- Drives an acetal gear from a small upright motor in a toy car, at a reduction of 32:1.
- **Motor shaft (datum: the motor's mounting face):** 2 mm, knurled, pointing down and ending 11.5 mm below the face.
- **Gear:** 32 straight teeth, module 0.5, pressure angle 20°, face 4 mm. Its horizontal axis is 10.3 mm below the datum and 10.55 mm from the shaft's axis.
- **Way in:** the motor is fitted from above with this part already on it, through a 6.3 mm hole in a 1.6 mm board.
- **Duty:** 3,500 rpm free; 0.5 mN·m rated, 2.4 at stall. It runs dry and indoors, and must hold the wheel when the power is off.
- **Room below:** the floor is 23.8 mm under the datum.
- 40,000 a year.

With 32 teeth on the gear, 32:1 means a single start. The gear's pitch radius is 8 mm, so a 5 mm pitch diameter fills the 10.55 mm centres and leaves 0.05 mm of play. The outside is then 6 mm, which passes the 6.3 mm hole. The lead angle is 5.7°, low enough for dry friction to hold the wheel.

It is moulded in PA6, a different plastic from the acetal gear, which suits dry rubbing. Two splits form the thread and a pin forms the bore.

The bore is blind and is pressed on until the shaft meets a 1.2 mm floor, so its height needs no gauge. It is 1.97 mm for a tight fit on the knurl, and leaves 0.89 mm of wall under the thread. The 7 mm length reaches 4.6 mm above the gear's axis and 2.4 mm below it, more than the teeth use. Chamfered ends help the thread screw itself into mesh.

CAD program (build123d, mm):

```python
"""Worm. z points up from its closed lower end, which lies 12.7 below the motor's mounting face."""

import math
from build123d import *

UP = (Align.CENTER, Align.CENTER, Align.MIN)
MODULE = 0.5
PRESSURE_ANGLE = 20
BACKLASH = 0.05  # off the worm's thread, and off the gear's teeth
WORM_D, WORM_L = 6, 7
WORM_FLOOR = 1.2  # the worm is pressed on until the shaft meets it
WORM_PITCH_D = WORM_D - 2 * MODULE
WORM_LEAD = math.pi * MODULE
SHAFT_D = 2  # the motor's shaft
PRESS_BORE = SHAFT_D - 0.03
LEAD_IN = 0.3
TOOTH_ROOT_R = 0.12


def slope(degrees):
    return math.tan(math.radians(degrees))


def worm_bore():
    """Blind, with a lead-in."""
    r = PRESS_BORE / 2
    with BuildPart() as bore:
        with BuildSketch(Plane.XZ):
            Polygon((0, WORM_FLOOR), (r, WORM_FLOOR), (r, WORM_L - LEAD_IN), (r + LEAD_IN / 2, WORM_L), (0, WORM_L), align=None)
        revolve(axis=Axis.Z)
    return bore.part


tip, pitch = WORM_D / 2, WORM_PITCH_D / 2
root = pitch - 1.25 * MODULE
half = lambda r: WORM_LEAD / 4 + BACKLASH / 2 + (r - pitch) * slope(PRESSURE_ANGLE)
with BuildPart() as groove:
    with BuildSketch(Plane.XZ) as section:
        Polygon((root, -half(root)), (tip + 0.1, -half(tip + 0.1)), (tip + 0.1, half(tip + 0.1)), (root, half(root)), align=None)
        fillet(section.vertices().group_by(Axis.X)[0], TOOTH_ROOT_R)
    sweep(path=Edge.make_helix(WORM_LEAD, WORM_LEAD, pitch), is_frenet=True)
bore = worm_bore()
with BuildPart() as worm:
    Cylinder(tip, WORM_L, rotation=(0, 0, 45), align=UP)
    chamfer(worm.edges().filter_by(GeomType.CIRCLE), MODULE)
    for turn in range(-1, math.ceil(WORM_L / WORM_LEAD) + 1):
        with Locations((0, 0, turn * WORM_LEAD)):
            add(groove.part, mode=Mode.SUBTRACT)
    add(bore, mode=Mode.SUBTRACT)

result = worm.part
```
